When our delivery drone is folded, each rear arm swings against a fixed rest and must stay there during a van ride. Please design the piece that holds it.

Take the rest's end face as datum. The rest's wall is 2 mm thick with a 9.1 mm hole, and the space behind it is hollow, at least 15 mm deep and 18 mm wide. The arm carries a plastic cage whose wall, also 2 mm, comes flat against the datum face. It has a 10 mm hole in line with ours. Inside the cage a carbon tube starts 17 mm from the datum.

The arm's weight hangs on its own hinge, so this piece only stops it swinging. It must engage with a push and let go with a pull, by hand, for years. Expect rain, sun and -20 to 45 °C. We need 4,000 a year, fitted without tools.

The piece has to hold two walls together, and one of them must come free by hand. A single rubber stud does both. EPDM stands sun and rain and stays elastic in the cold. It is pressed in a mould that parts along its axis.

- **Fixed end:** a barb 13 mm across sits behind the rest's wall. Its nose starts at 7 mm, so it pushes through the 9.1 mm hole, and its square shoulder then keeps it there. The neck is 9 mm.
- **Collar:** just outside the wall the stud is 9.8 mm across. This step keeps it from slipping inward at rest and centres the cage's 10 mm hole. Whether it also withstands the push of the cage has to be tested.
- **Free end:** a rounded bulb, about 12.2 mm across, squeezes by 1.1 mm a side to pass the cage's hole. Both its flanks slope, so it goes in and comes out. The rear flank is 10 mm across at 1.6 mm from the face, while the cage's wall ends at 2 mm. These 0.4 mm keep the rubber lightly squeezed, by about 0.3 mm a side, and take up the tolerances of both mouldings. With the bulb 1.8 mm further out, the arm could rattle by 1.4 mm.

The tip ends 10.2 mm from the face, 6.8 mm short of the tube.

CAD program (CadQuery, mm):

```python
"""Rest stud. Along x from the rest's face: a barb behind that wall, a collar, and the bulb that holds the cage."""

import cadquery as cq

REST_WALL, STUD_NECK, STUD_BULB, STUD_HOLE = 2, 9, 12, 10  # the folded arm's cage snaps over a rubber stud

neck, bulb = STUD_NECK / 2, STUD_BULB / 2
stud = (
    cq.Workplane("XY")
    .polyline([
        (-8, 0), (-8, 3.5), (-3, bulb + 0.5), (-REST_WALL, bulb + 0.5), (-REST_WALL, neck), (0, neck),
        (0, STUD_HOLE / 2 - 0.1), (0.8, neck),  # the rear flank fills the cage's hole 0.4 before its wall ends, against rattling
        (3.6, bulb + 0.3), (10.2, 3), (10.2, 0),
    ])
    .close()
    .revolve(360, (0, 0, 0), (1, 0, 0))
    .edges("%CIRCLE").edges(">>X[-1] or >>X[-2]").fillet(1.5)
)

result = stud
```
